Closes one gear pocket of a toy's gearbox and carries shaft ends. 300,000 a year.

Datum: wheel axle's centre (rearward, up), and the pocket's rim seat, outward positive.
- Recess for the cover: 1.05 mm deep.
- Axle (0, 0): 2.0 mm, passes through to the wheel, whose hub starts at +2.4.
- Layshaft (10.05, 5.8): 1.0 mm, ends at +1.75. The pinion on it ends at -0.15 and has gate stubs on that face.
- Loose idlers and the output gear end at -0.15 and must stay on.
- Motor: its rear face lies at -3.1 behind (-7.7, 7.3) and must not slide out.
- Screw bosses for 1.7 mm screws: (13.5, -2.2) and (3.0, 11.5).
- A child's press puts 17 N on the wheel, 4.35 mm outside the seat; the axle's other bearing is at -6.35.

One ABS moulding closes the pocket, carries two shafts and holds the motor, so no separate bearings or clips are needed.

The plate is 1.05 mm thick and lies flush in the recess with 0.05 mm round it, which centres the bores. Its flat inner face keeps idlers and gear on their posts with 0.15 mm of play.

A plate alone would be a short bearing for the overhung wheel. A 4 mm boss extends the 2.12 mm axle bore to 1.9 mm of full length and ends 0.15 mm before the hub. With 17 N at the wheel the bore carries 17 x 10.7 / 7.65 = 24 N, or about 6 MPa.

The layshaft runs in a blind bore of 1.12 mm, with a 0.6 mm hole on through the boss. Round it a flat-bottomed relief, 2.4 mm across and 0.35 deep, clears the pinion's gate stubs: with the 0.15 mm gap, less the shaft's 0.1 mm of end play, there is room for stubs 0.4 mm high. A cone, 0.35 deep only at the bore's edge, would be 0.05 deep at the pinion's root, 1.1 mm from the centre, and a stub over 0.1 mm high could rub there. A 0.2 mm chamfer in the relief's floor leads the shaft in, and leaves 1.3 mm of full bore. A 1.8 mm post reaches in to 0.15 mm from the motor.

CAD program (CadQuery, mm):

```python
"""Right gearbox cover, in the toy's coordinates: the wheel axle's centre is at y = -7.6, z = 12.7, the rim seat at x = -14.85; outward is -x, rearward +y, up +z."""

import math
import cadquery as cq

SEAM = 0.1  # the layshaft's end play, and as much more length on its boss
AXLE_Y, AXLE_Z = -7.6, 12.7
CLEAR_D = 1.9
AXLE_D = 2
MODULE = 0.3
SHIFT = 0.1
PINION_TEETH, IDLER_TEETH, FIRST_TEETH, LAY_TEETH, OUTPUT_TEETH = 10, 14, 36, 42, 48
SHAFT_D = 1
RUN = 0.12
LAY_END, SHOULDER_BORE = 16.6, 0.6
BULGE_R = 8.95
CASE_X = 14.85
COVER_X = 15.9
BEARING_X = 17.1
CASE_WALL = 1.2
LAST_X = 12.5
MOTOR_D = 12
MOTOR_LONG = 20
MOTOR_PLAY = 0.15
MOTOR_X = 8.24
RIM_WALL = 1.05
LAY_REACH, LAY_RISE, FIRST_REACH, MOTOR_REACH, REVERSER_RISE = 11.6, 30, 8.2, 8.5, -4
SWING = 22
STOP_D = 3
PINION_RELIEF_D, PINION_RELIEF_DEEP = 2.4, 0.35  # flat-bottomed, to clear the gate stubs out to the pinion's root
FAR = 60


def polar(centre, radius, angle):
    return centre[0] + radius * math.cos(math.radians(angle)), centre[1] + radius * math.sin(math.radians(angle))


def bearing(a, b):
    return math.degrees(math.atan2(b[1] - a[1], b[0] - a[0]))


def meet(a, from_a, b, from_b):
    """The point at these distances from a and b, to the left of the line from a to b."""
    span = math.dist(a, b)
    return polar(a, from_a, bearing(a, b) + math.degrees(math.acos((from_a**2 + span**2 - from_b**2) / (2 * from_a * span))))


def shift_of(teeth):
    return {PINION_TEETH: SHIFT, IDLER_TEETH: 0}.get(teeth, -SHIFT)


def centres(a, b):
    return MODULE * ((a + b) / 2 + shift_of(a) + shift_of(b))


AXLE = (AXLE_Y, AXLE_Z)
LAY = polar(AXLE, LAY_REACH, LAY_RISE)
FIRST = meet(AXLE, FIRST_REACH, LAY, centres(PINION_TEETH, LAY_TEETH))
MOTOR = meet(AXLE, MOTOR_REACH, FIRST, centres(PINION_TEETH, FIRST_TEETH))
ORBIT, IDLER_PAIR = centres(PINION_TEETH, IDLER_TEETH), centres(IDLER_TEETH, IDLER_TEETH)
REVERSER = polar(AXLE, centres(IDLER_TEETH, OUTPUT_TEETH), REVERSER_RISE)
SPIN_IDLER = polar(LAY, ORBIT, bearing(LAY, meet(LAY, ORBIT, REVERSER, IDLER_PAIR)) + SWING)  # out of mesh
ROCKER_R = IDLER_PAIR - STOP_D / 2
COVER_SCREWS = [(5.9, 10.5), (-4.6, 24.2)]


def stepped(at, *rims):
    """A solid round body along -x through (height, diameter)."""
    profile = [(-rims[0][0], 0), *[(-s, d / 2) for s, d in rims], (-rims[-1][0], 0)]
    return cq.Workplane("XY", origin=(0, *at)).polyline(profile).close().revolve(360, (0, 0, 0), (1, 0, 0))


def belt(x, wheels):
    """The outline at x round circles (centre, radius), counter-clockwise; a negative radius is a hollow."""
    runs = []
    for (a, ra), (b, rb) in zip(wheels, wheels[1:] + wheels[:1]):
        normal = bearing(a, b) - math.degrees(math.acos((ra - rb) / math.dist(a, b)))
        runs.append((polar(a, ra, normal), polar(b, rb, normal)))
    line = cq.Workplane("YZ", origin=(x, 0, 0)).moveTo(*runs[0][0])
    for (_, end), (following, _) in zip(runs, runs[1:] + runs[:1]):
        line = line.lineTo(*end).tangentArcPoint(following, relative=False)
    return line.close().val()


def pocket_line(x, inset):
    rear, top = COVER_SCREWS
    wheels = [
        (AXLE, BULGE_R),
        ((rear[0] - 4, rear[1] - 4.45), -1.5),
        (rear, 2.9),
        (SPIN_IDLER, ROCKER_R + 0.3 + CASE_WALL),
        (LAY, 4.4),
        (top, 2.9),
        (MOTOR, MOTOR_D / 2 + 1.4),
    ]
    return belt(x, [(at, r - inset) for at, r in wheels])


plate = cq.Solid.makeLoft([pocket_line(-CASE_X, RIM_WALL + 0.05), pocket_line(-COVER_X, RIM_WALL + 0.02)], True)

part = (
    cq.Workplane(obj=plate)
    .union(stepped(AXLE, (COVER_X - 0.2, 4.1), (BEARING_X, 4)))
    .union(stepped(LAY, (COVER_X - 0.2, 3.1), (BEARING_X + SEAM, 3)))
    .union(stepped((MOTOR[0] - 3.3, MOTOR[1]), (MOTOR_LONG - MOTOR_X + MOTOR_PLAY, 1.8), (CASE_X + 0.2, 1.9)))  # holds the motor in
)

axle_bore = AXLE_D + RUN
part = part.cut(stepped(AXLE, (CASE_X, axle_bore + 0.7), (CASE_X + 0.35, axle_bore), (FAR, axle_bore)))

# the relief, and the shaft's lead-in in its floor
lay_bore = SHAFT_D + RUN
floor = CASE_X + PINION_RELIEF_DEEP
part = part.cut(
    stepped(
        LAY,
        (CASE_X, PINION_RELIEF_D),
        (floor, PINION_RELIEF_D),
        (floor, lay_bore + 0.4),
        (floor + 0.2, lay_bore),
        (LAY_END + SEAM, lay_bore),
        (LAY_END + SEAM, SHOULDER_BORE),
        (FAR, SHOULDER_BORE),
    )
)

screws = cq.Workplane("YZ", origin=(-FAR, 0, 0)).pushPoints(COVER_SCREWS).circle(CLEAR_D / 2).extrude(FAR - LAST_X)
result = part.cut(screws)
```
